A sheet-metal cap covers the belt idler on top of a machine column. A U-shaped shell forms its front, top and rear; this part closes one end and holds the cap down. The same piece serves both ends, so 240 are needed a year.

Datum: the column's top plate, at the middle of the shell's depth.
- The shell is 1.5 mm steel, 306 mm deep and 210 mm high outside, with inner bend radii of 1.5 mm. It is 180 mm wide, and this part is welded to it.
- The top plate has M5 threads 13 mm outboard of the shell's end, 70 mm to the front and rear.
- The top plate ends 32 mm outboard of the shell's end.
- The cap is lifted off for belt tensioning, with screws reached from outside.
- No load but its own weight and handling.

Closing the end and holding the cap down can be one piece: an upright sheet with a flange turned outward at its foot. An inward flange would hide the screws under the cap. DC01 of 1.5 mm matches the shell, so both heat alike in welding. It is laser cut and bent once.

The upright part fits inside the shell: 303 mm deep and 208.5 mm high, flush with the shell's end. The weld then runs along one visible edge and can be ground smooth. Its two upper corners are rounded to 2 mm, which clears the shell's 1.5 mm inner bends; square corners would hold the sheet off the top.

The flange is 24 mm wide, so it stays 8 mm inside the top plate's edge and leaves 11 mm of sheet beyond the screws' centres. Two 5.5 mm holes take M5 screws. The piece is symmetrical front to rear, so it fits either end.

The part in FreeCAD (millimetres):

```python
"""Cap side."""

import math

import FreeCAD as App
import Part
from FreeCAD import Vector

CLEAR = {3: 3.4, 4: 4.5, 5: 5.5, 6: 6.6, 8: 9, 10: 11, 12: 13.5, 16: 17.5}
COLUMN_TOP = 2490
COVER_T = 1.5
CAP_W, CAP_D, CAP_TOP, CAP_FLANGE = 180, 306, 2700, 24
CAP_SCREWS = (103, 70)
SIDES = (-1, 1)

CAP_H = CAP_TOP - COLUMN_TOP

half, top = CAP_D / 2 - COVER_T, CAP_H - COVER_T

# Section of a sheet with a square bend of inner radius COVER_T
inner, outer = COVER_T, 2 * COVER_T
cx, cz = inner, COVER_T + inner
c45 = math.cos(math.radians(45))


def point(x, z):
    return Vector(x, -half, z)


section = Part.Wire([
    Part.LineSegment(point(-COVER_T, top), point(-COVER_T, cz)).toShape(),
    Part.Arc(point(-COVER_T, cz), point(cx - outer * c45, cz - outer * c45), point(cx, 0)).toShape(),
    Part.LineSegment(point(cx, 0), point(CAP_FLANGE, 0)).toShape(),
    Part.LineSegment(point(CAP_FLANGE, 0), point(CAP_FLANGE, COVER_T)).toShape(),
    Part.LineSegment(point(CAP_FLANGE, COVER_T), point(cx, COVER_T)).toShape(),
    Part.Arc(point(cx, COVER_T), point(cx - inner * c45, cz - inner * c45), point(0, cz)).toShape(),
    Part.LineSegment(point(0, cz), point(0, top)).toShape(),
    Part.LineSegment(point(0, top), point(-COVER_T, top)).toShape(),
])
side = Part.Face(section).extrude(Vector(0, 2 * half, 0))

# Upper corners of the upright sheet
corners = [
    e for e in side.Edges
    if abs(e.CenterOfMass.z - top) < 1e-3 and abs(abs(e.CenterOfMass.y) - half) < 1e-3
]
side = side.makeFillet(COVER_T + 0.5, corners)

for s in SIDES:
    place = Vector(CAP_SCREWS[0] - CAP_W / 2, s * CAP_SCREWS[1], 0)
    side = side.cut(Part.makeCylinder(CLEAR[5] / 2, COVER_T, place))

result = side
Part.show(result)
```
